Four vertical taper pins lock the arms of a quadcopter. One part under the belly must push all four up together when a single central screw is tightened.

- Pins at (±23.45, ±52.9) mm from the screw's axis. Each has a 3 mm tail, with 3.4 mm between its shoulder and its clip.
- The pins must stay upright and find their own holes.
- Each pin needs at least 20 N upward, and pins may wedge at slightly different heights.
- The screw is a countersunk M4. It pulls the part against a washer 12 mm across and 1.6 mm thick on the belly.
- Four M3 button heads, 5.7 mm across and 1.65 mm high, stand on the belly at (±15.25, ±15.25) mm from the screw's axis. The part must pass beside them.
- Used outdoors and removed for every packing.
- Quantity: 2,000 a year.

Pins that wedge at different heights need a spring under each, so the plate itself is a four-legged leaf spring. The washer holds its hub 1.6 mm off the belly, and the legs keep pressing until every pin is tight.

I use 3 mm 7075-T6 for its yield of about 500 MPa. It is laser-cut, because 2,000 a year does not need a die. The legs are set up by 3.3° along the lines y = ±16 mm, which lifts their free ends by 2.1 mm, and the screw draws them nearly flat, the shape drawn here. Once bent, the part is black anodised for use outdoors. I expect about 26 N a pin, to be tested: there the legs give about half of the 2.1 mm, and the belly plate, a 2.5 mm laminate, bends by the rest.

Two legs then bend the hub with 2 × 26 × 53 = 2.8 N m. Across the 16.5 mm beside the screw hole that is 111 MPa, before the countersink raises it. The legs taper from 9 to 5.5 mm as the bending falls. Holes of 3.5 mm let the 3 mm tails float and stay upright while the legs slope.

The part in OpenSCAD (millimetres):

```openscad
// Lock plate. A four-legged leaf spring, as it sits with the screw tight: it presses the four pins home

$fn = 96;
eps = 0.01;

M4_CLEAR = 4.5;
M4_HEAD = 8.96;
ARM_ANGLE = 30;  // from the cross axis
ARM_Y = 31.5;  // where the lines of a pair of arms meet
ROOT_AT = 25.5;  // from there to the middle of the wall that holds the arm
PIN_AT = [5.5, 6.8];
PIN_FLOAT_HOLE = 3.5;
LOCK_T = 3;
LOCK_ARM_W = 9;
LOCK_TIP_W = 5.5;
LOCK_EYE_D = 8.5;
LOCK_HUB_D = 21;

PIN_ALONG = ROOT_AT + PIN_AT.x;
PIN_X = PIN_ALONG * cos(ARM_ANGLE) - PIN_AT.y * sin(ARM_ANGLE);
PIN_Y = ARM_Y + PIN_ALONG * sin(ARM_ANGLE) + PIN_AT.y * cos(ARM_ANGLE);
LOCK_PINS = [for (end = [-1, 1], side = [1, -1]) [side * PIN_X, end * PIN_Y]];

module fillet_inner(r) {
    offset(r = -r) offset(delta = r) children();
}

module cross() {
    reach = norm(LOCK_PINS[0]);
    circle(d = LOCK_HUB_D);
    for (p = LOCK_PINS) {
        rotate(atan2(p.y, p.x))
            polygon([
                [LOCK_HUB_D / 3, -LOCK_ARM_W / 2],
                [reach, -LOCK_TIP_W / 2],
                [reach, LOCK_TIP_W / 2],
                [LOCK_HUB_D / 3, LOCK_ARM_W / 2]
            ]);
        translate(p) circle(d = LOCK_EYE_D);
    }
}

module lock_sketch() {
    // the tight corners between the arms of a pair
    fillet_inner(1.5) cross();
    // the wide ones at the hub's sides and at the eyes
    difference() {
        fillet_inner(4) cross();
        square([10, 50], center = true);
    }
}

module lock() {
    sink = (M4_HEAD - M4_CLEAR) / 2;  // depth of the 90 degree countersink
    difference() {
        linear_extrude(LOCK_T) lock_sketch();
        translate([0, 0, -eps]) {
            cylinder(d = M4_CLEAR, h = LOCK_T + 2 * eps);
            cylinder(r1 = M4_HEAD / 2 + eps, r2 = M4_CLEAR / 2, h = sink + eps);
            for (p = LOCK_PINS)
                translate(p) cylinder(d = PIN_FLOAT_HOLE, h = LOCK_T + 2 * eps);
        }
    }
}

lock();
```
